Please design the side member of a small underwater vehicle's frame; we need two. Measure y from the vehicle's origin toward the stern, z up from the keel's underside and x from the centre plane.

Two 8 mm decks are welded to its inner face at x = 210, with their tops at z = 250. They run from y = -423 to -234 and from 4 to 105; the first is cut back from that face between -309 and -279. Two 25 mm square posts stand at y = -163 and 332, with their outer faces at x = 250, and carry the keel. Between them the underside must stay open, because the keel comes up from below with its hulls.

At the bow it runs round a foam boss of 69 mm radius centred on y = -415, z = 155. At the stern it holds a foam float with a round end centred on y = 472, z = 155, by three M6 screws from outside: at y = 185 and 420 on z = 237.5, and at y = 455 on z = 72.5.

A tether may pull with 440 N in any direction at y = 60. The piece lives in sea water, and must neither trap air nor catch ropes.

One bent tube can serve as deck edge, bumper and float holder, so I use 6063 rectangular tube of 40 x 25 x 3 mm. The 40 mm fills the space from the decks' edge to the posts' outer face.

Both ends are bent to 95 mm outside and 70 mm inside, which leaves 1 mm round the bow boss. That is tight for a 25 mm deep tube, so it is bent soft on a mandrel and aged afterwards. The two lower legs stop against the posts, and the belly between them stays open.

With 440 N at mid-span between the posts, 495 mm apart, the moment is 440 x 495/4 = 54 N m. On a section modulus of 2,500 mm³ that gives 22 MPa, which leaves margin for the softened welds.

Three cross holes of 10.1 mm take welded sleeves, so that the float's screws don't crush the tube. The tube floods through its ends, which the narrower posts only partly cover. Air leaves by 4 mm holes near the top.

The part in CadQuery (millimetres):

```python
"""Hoop. Rectangular tube 40 x 25, bent round bow and stern; its ends meet the posts. Origin: its middle plane, at the height of the ends' centres."""

import cadquery as cq

FRAME_X = 250  # outer face of hoops and posts
DECK_X = 210  # inner face of the hoops
DECK_Z = 250
HOOP_W, HOOP_H, HOOP_WALL = FRAME_X - DECK_X, 25, 3
HOOP_R = 95  # outer radius of both ends
HOOP_Z = DECK_Z - HOOP_R  # height of the ends' centres
BOW_Y, STERN_Y = -415, 472  # centres of the ends
TUBE_CORNER = 4
VENT, VENT_Y, VENT_Z = 4, (-294, 134), DECK_Z - 6  # the hoops flood through their ends, and the air leaves here
TOP_VENT_Y = -318  # one more, in the top wall
SLEEVE_HOLE = 10.1
POST = 25
POST_Y = (-163, 332)
STERN_FLOAT_SCREWS = ((185, DECK_Z - HOOP_H / 2), (420, DECK_Z - HOOP_H / 2), (455, HOOP_Z - HOOP_R + HOOP_H / 2))

r = HOOP_R - HOOP_H / 2
start, end = POST_Y[0] - POST / 2, POST_Y[1] + POST / 2
path = (
    cq.Workplane("YZ")
    .moveTo(start, -r)
    .lineTo(BOW_Y, -r)
    .threePointArc((BOW_Y - r, 0), (BOW_Y, r))
    .lineTo(STERN_Y, r)
    .threePointArc((STERN_Y + r, 0), (STERN_Y, -r))
    .lineTo(end, -r)
    .wire()
)
outer = cq.Sketch().rect(HOOP_W, HOOP_H).vertices().fillet(TUBE_CORNER).reset()
inner = (
    cq.Sketch()
    .rect(HOOP_W - 2 * HOOP_WALL, HOOP_H - 2 * HOOP_WALL)
    .vertices()
    .fillet(TUBE_CORNER - HOOP_WALL)
    .reset()
)
section = cq.Plane(origin=(0, start, -r), xDir=(1, 0, 0), normal=(0, -1, 0))
hoop = cq.Workplane(section).placeSketch(outer).sweep(path)
hoop = hoop.cut(cq.Workplane(section).placeSketch(inner).sweep(path))

side_holes = (
    cq.Workplane("YZ")
    .pushPoints([(y, z - HOOP_Z) for y, z in STERN_FLOAT_SCREWS])
    .circle(SLEEVE_HOLE / 2)
    .extrude(HOOP_W, both=True)
)
vents = (
    cq.Workplane("YZ")
    .pushPoints([(y, VENT_Z - HOOP_Z) for y in VENT_Y])
    .circle(VENT / 2)
    .extrude(HOOP_W, both=True)
)
top_vent = cq.Workplane("XY", origin=(0, TOP_VENT_Y, HOOP_R)).circle(VENT / 2).extrude(-2 * HOOP_WALL)

result = hoop.cut(side_holes).cut(vents).cut(top_vent)
```
